Slot-type photo sensors beside an actuator must stand on a level 24.5 mm above its underside, centred 8 mm out from the frame's flat side, and a fitter has to be able to shift them along the travel with a hex key. Each sensor is 13.6 mm wide and about 22 mm long, and is held by two M3 screws 7 mm apart across the travel; one carrier holds up to two of them, 25 mm apart. The frame's side has a T-slot for M3 nuts, 11.5 mm above the underside, along its whole length. Two carriers go on each unit, 3,000 a year, indoors.

Sensors that slide need slots, and slots come free with an extrusion. So the carrier is an angle section in 6063-T6, sawn to 80 mm, drilled in a jig and anodised.

The shelf is 16 mm wide, which puts its middle 8 mm out and covers the sensor's 13.6 mm. Two T-slots 7 mm apart run along it, one under each sensor screw, with square M3 nuts inside. The shelf is 8 mm thick, as the slots are 5.7 mm deep.

A leg 3 mm thick hangs 18 mm down the frame's side. Two 3.4 mm holes, 50 mm apart and 13 mm below the shelf's top, meet the frame's slot. The fitter can shift the whole carrier there for a coarse setting, and one sensor on the shelf for a fine one. The 80 mm length holds two sensors with room to move.

The model, in CadQuery:

```python
"""Sensor rail."""

import cadquery as cq

CLEAR = {2: 2.4, 2.5: 2.9, 3: 3.4, 4: 4.5, 5: 5.5}
M3_SLOT = (3.3, 1.5, 5.8, 5.7)  # T-slot for square M3 nuts
LOW_SLOT_Z = 11.5
SENSOR_RAIL_L = 80
SENSOR_RAIL_HOLES = (-25, 25)
SHELF_W, SHELF_H, SHELF_Z, LEG_T, LEG_H = 16, 8, 24.5, 3, 18
SENSOR_HOLE_Y = 3.5


def rounded(corners):
    """A face from corners (u, v, radius)."""
    points = [c[:2] for c in corners]
    face = cq.Sketch().polygon(points + points[:1])
    for radius in sorted({c[2] for c in corners} - {0}):
        places = [cq.Vector(u, v) for u, v, r in corners if r == radius]
        face = (
            face.reset()
            .vertices()
            .filter(lambda v: any((v.Center() - p).Length < 1e-4 for p in places))
            .fillet(radius)
        )
    return face.reset()


def both_sides(half):
    return half + [(-u, v, r) for u, v, r in reversed(half)]


def t_slot(mouth, lip, width, depth):
    """Corners (across, into the wall, radius) of a T-slot."""
    return both_sides([(-mouth / 2, 0, 0.4), (-mouth / 2, lip, 0.4), (-width / 2, lip, 0.1), (-width / 2, depth, 0.4)])


def sensor_rail_section():
    """The origin is the upper edge of the face that lies on the frame's side."""
    slots = [(-SHELF_W / 2 + s * SENSOR_HOLE_Y - across, -deep, r) for s in (1, -1) for across, deep, r in t_slot(*M3_SLOT)]
    return rounded([(0, -LEG_H, 0.4), (0, 0, 0.4), *slots, (-SHELF_W, 0, 0.4), (-SHELF_W, -SHELF_H, 0.4),
                    (-LEG_T, -SHELF_H, 1), (-LEG_T, -LEG_H, 0.4)])


rail = (
    cq.Workplane("YZ")
    .workplane(offset=-SENSOR_RAIL_L / 2)
    .placeSketch(sensor_rail_section())
    .extrude(SENSOR_RAIL_L)
)
holes = (
    cq.Workplane("XZ")
    .pushPoints([(x, LOW_SLOT_Z - SHELF_Z) for x in SENSOR_RAIL_HOLES])
    .circle(CLEAR[3] / 2)
    .extrude(LEG_T)
)

result = rail.cut(holes)
```
